- Carries the rotor of a 400 W servo motor and is its output. Datum: mounting face.
- Output: 14 h6, 30 mm ahead, keyway for a 5 x 5 key, 16 mm long. A customer's hub must stop clear of a fixed plate whose top is 2.1 mm ahead.
- Front bearing: bore 15, width 11, from 3 to 14 mm behind; its inner ring is held both ways.
- Two rotor cores: bore 16 mm, from 21.5 to 53.5 mm behind, fitted from the rear, on one 3 x 3 x 26 key.
- Rear bearing: bore 12, width 8, from 58.5 to 66.5 mm behind.
- Encoder hub: bore 8 mm, from 71 to 78.6 mm behind; slides for setting, then an M3 screw locks it 75 mm behind.
- Output keyway, core key and hub screw share one angle.
- Loads: 245 N radial 25 mm ahead, 68 N inward, 3.82 N m, 5000 rpm.
- 20,000 a year.

C45 is turned from both ends, and the seats are ground between centres, so all of them run on one axis.

The diameters fall from a 19 mm collar toward both ends. Cores and rear bearing are pressed on from behind, the front bearing from the front. The collar stops the front bearing on one side and the cores on the other; a circlip in a 14.3 mm groove holds the bearing's front.

Bending is highest under the front bearing: 245 N × 33.5 mm on 15 mm gives 25 MPa. In the groove it is 24 MPa before the notch effect. Both are low for this steel.

The step from 14 to 15 mm lies 3.1 mm ahead of the mounting face, so a hub whose bore chamfer is under 1 mm stops clear of the plate.

Keyways and the tail's flat are milled in one setting, which keeps them in line. The tail is 7.99 mm, so the encoder hub slides without shake.

CAD program (build123d, mm):

```python
"""Shaft."""

from math import radians, tan
from build123d import *

DRAFT = 1
LEAD_IN = 0.4
FRONT_BEARING = (15, 35, 11, 21.4)  # 6202, locates the rotor
REAR_BEARING = (12, 28, 8, 17.1)  # 6001, floats
FRONT_SEAT_Z, REAR_SEAT_Z = -3, -58.5  # each bearing's front face
FRONT_RING_Z = FRONT_SEAT_Z - FRONT_BEARING[2]
JOURNAL_TIGHT = 0.01
CLIP_GROOVE_D = 14.3
CLIP_GROOVE_W = 1.1
SHAFT_D, SHAFT_L, TIP_CHAMFER = 14, 30, 0.7
SHOULDER_Z = 3.1  # a hub with a bore chamfer under 1 stops here, clear of the front plate
KEY_W, KEY_DEPTH, KEY_L = 5, 3, 16
CENTRE_D, CENTRE_PILOT, CENTRE_DEPTH = 2.9, 1.6, 3.5
COLLAR_D, CORE_SEAT_D, NECK_D = 19, 16, 15
CORE_KEY = 3
CORE_KEY_L = 26
CORE_KEY_DEPTH = 1.8
TAIL_D, TAIL_FIT, TAIL_Z, TAIL_END = 8, 0.01, -67.5, -78.5
TAIL_FLAT_AT, TAIL_FLAT_L = 3.6, 6  # for the hub's set screw, in line with the keyway
SHEETS = 64
SHEET_T = 0.5
STACK_FRONT = -21.5
STACK_L = SHEETS * SHEET_T
STACK_MID, STACK_REAR = STACK_FRONT - STACK_L / 2, STACK_FRONT - STACK_L
CORE_TIGHT = 0.03
HANGING = (Align.CENTER, Align.CENTER, Align.MAX)


def lean(height, angle=DRAFT):
    return abs(height) * tan(radians(angle))


def half_section(*points):
    """The section of a round feature, from (radius, z) corners; a third number rounds that corner."""
    with BuildSketch(Plane.XZ) as section:
        with BuildLine():
            Polyline(*[p[:2] for p in points], close=True)
        make_face()
        for r, z, size in (p for p in points if len(p) == 3):
            fillet(section.vertices().sort_by_distance((r, z, 0))[0], size)
    return section.sketch


def blind_hole(d, depth):
    """A drilled hole with its 140 degree point, down from z = 0."""
    with BuildPart() as hole:
        revolve(half_section((0, 0), (d / 2, 0), (d / 2, -depth), (0, -depth - lean(d / 2, 20))))
    return hole.part


def side_plane(x, z):
    """A plane that faces the shaft's +X, for the keyways: its X runs along the shaft's Y, its Y along the axis and its Z outward."""
    return Plane(origin=(x, 0, z), x_dir=(0, 1, 0), z_dir=(1, 0, 0))


def shaft_steps():
    """Diameter, front and rear of each step of the shaft."""
    return [(SHAFT_D, SHAFT_L, SHOULDER_Z), (FRONT_BEARING[0] + JOURNAL_TIGHT, SHOULDER_Z, FRONT_RING_Z), (COLLAR_D, FRONT_RING_Z, STACK_FRONT),
            (CORE_SEAT_D + CORE_TIGHT, STACK_FRONT, STACK_REAR), (NECK_D, STACK_REAR, REAR_SEAT_Z),
            (REAR_BEARING[0] + JOURNAL_TIGHT, REAR_SEAT_Z, TAIL_Z), (TAIL_D - TAIL_FIT, TAIL_Z, TAIL_END)]


def shaft_line():
    """The shaft's outline as (radius, z), from tip to tail, with a lead-in on each step."""
    steps = shaft_steps()
    line = [(SHAFT_D / 2 - TIP_CHAMFER, SHAFT_L), (SHAFT_D / 2, SHAFT_L - TIP_CHAMFER)]
    for (before, _, z), (after, _, _) in zip(steps, [*steps[1:], (0, 0, 0)]):
        small, large = sorted((before / 2, after / 2))
        edge = large - small if large - small < 2 * LEAD_IN else LEAD_IN
        corner = list(dict.fromkeys([(small, z), (round(large - edge, 6), z), (large, z - edge if after > before else z + edge)]))
        line += corner if after > before else corner[::-1]
    return line[:-1]


with BuildPart() as shaft:
    revolve(half_section((0, SHAFT_L), *shaft_line(), (0, TAIL_END)))
    with BuildSketch(Plane.XY.offset(FRONT_SEAT_Z)):
        Circle(COLLAR_D / 2)
        Circle(CLIP_GROOVE_D / 2, mode=Mode.SUBTRACT)
    extrude(amount=CLIP_GROOVE_W, mode=Mode.SUBTRACT)
    with BuildSketch(side_plane(SHAFT_D / 2 - KEY_DEPTH, SHAFT_L)):
        SlotCenterToCenter(2 * KEY_L, KEY_W, rotation=90)
    extrude(amount=KEY_DEPTH, mode=Mode.SUBTRACT)
    with BuildSketch(side_plane(CORE_SEAT_D / 2 - CORE_KEY_DEPTH, STACK_MID)):
        SlotOverall(CORE_KEY_L, CORE_KEY, rotation=90)
    extrude(amount=CORE_KEY, mode=Mode.SUBTRACT)
    with Locations((TAIL_FLAT_AT, 0, TAIL_END)):
        Box(TAIL_D, TAIL_D, TAIL_FLAT_L, align=(Align.MIN, Align.CENTER, Align.MIN), mode=Mode.SUBTRACT)
    with Locations((0, 0, SHAFT_L), Location((0, 0, TAIL_END), (180, 0, 0))):
        add(blind_hole(CENTRE_PILOT, CENTRE_DEPTH), mode=Mode.SUBTRACT)
        Cone(0, CENTRE_D / 2, lean(CENTRE_D / 2, 60), align=HANGING, mode=Mode.SUBTRACT)

result = shaft.part
```
